A small camera tilts on a long M4 screw that lies across the front of a robot's deck. Two feet hold the screw, one at each end; this note is for the foot.

The screw's axis is 4.05 mm above the deck's top. The deck is 1.9 mm thick and has two slots per foot, 3.4 mm wide and 1 mm longer across the robot, 9 and 18.5 mm behind the axis. M3 x 5 screws come up through them, and nothing can be held on top once the camera is in place. The flat deck ends 8.5 mm ahead of the axis. Towards the middle, each foot meets a spring washer that a lock nut presses to give the tilt its friction. Camera and holder weigh 78 g. Expect students' hands on it daily. 1,000 a year.

The foot is a strip with an eye at one end, so I curl it from a single laser-cut blank. The eye has a 4.3 mm bore for the M4. With 1.9 mm sheet lying flat under the eye, its axis comes out at 1.9 + 2.15 = 4.05 mm, as asked.

Screws from below with nothing held above mean threads in the foot itself. That decides the material: steel DC01 gives M3 a usable 3.8 pitches in 1.9 mm, tightened to 0.8 N m. The foot is painted after tapping, with the threads masked.

It is 11.5 mm wide, which gives the hinge screw a long bearing. The strip reaches 23 mm behind the axis, past the second screw. The eye is curled through 285° and left unwelded. What could open it is a student's hand, not the 0.8 N weight of the camera. Take 40 N pushing the camera's top back, 39 mm above the axis, with the holder's heel down on the deck 13 mm behind the axis: the screw is lifted with 40 × 39 / 13 = 120 N, 60 N at each eye. With 3.1 mm from the axis to the middle of the sheet, that is 186 N mm on a section of 11.5 × 1.9² / 6 = 6.9 mm³, or 27 MPa. DC01 yields at 140 MPa or more, so the eye stays shut. The strip is the weaker place: at the front screw the same 60 N has a lever of 9 mm, and the push itself, 20 N back at each eye, one of 3.1 mm. That is 602 N mm on only 8.5 mm of width, 5.1 mm³, which makes 118 MPa. At a corner of the camera the same push can fall almost wholly on one foot, up to twice as much, 236 MPa, and bend the strip there. So DC01, as drawn, is too soft for students' hands: the foot must be cut from HC340LA, in the same 1.9 mm. That yields at about 340 MPa, still curls to this radius and holds the M3 threads at least as well. A much harder push can still bend the strip before the eye opens.

CAD program (CadQuery, mm):

```python
"""Camera foot."""

from math import cos, radians, sin
import cadquery as cq

SHEET = 1.9
HINGE_BORE, CURL = 4.3, 285
FOOT_W = 11.5
FOOT_L = 23
FOOT_SCREW_X = (9, 18.5)


def polar(r, angle):
    return r * cos(radians(angle)), r * sin(radians(angle))


inner = HINGE_BORE / 2
outer = inner + SHEET

foot = (
    cq.Workplane("XZ")
    # The section of a hinge knuckle round the origin, running into the flat foot
    .moveTo(0, -inner)
    .threePointArc(polar(inner, -90 - CURL / 2), polar(inner, -90 - CURL))
    .lineTo(*polar(outer, -90 - CURL))
    .threePointArc(polar(outer, -90 - CURL / 2), (0, -outer))
    .lineTo(FOOT_L, -outer)
    .lineTo(FOOT_L, -inner)
    .close()
    .extrude(FOOT_W / 2, both=True)
    .copyWorkplane(cq.Workplane("XY"))
    .pushPoints([(x, 0) for x in FOOT_SCREW_X])
    .hole(3)  # M3, 3.8 pitches in steel: tightened to 0.8 N m
)

result = foot
```
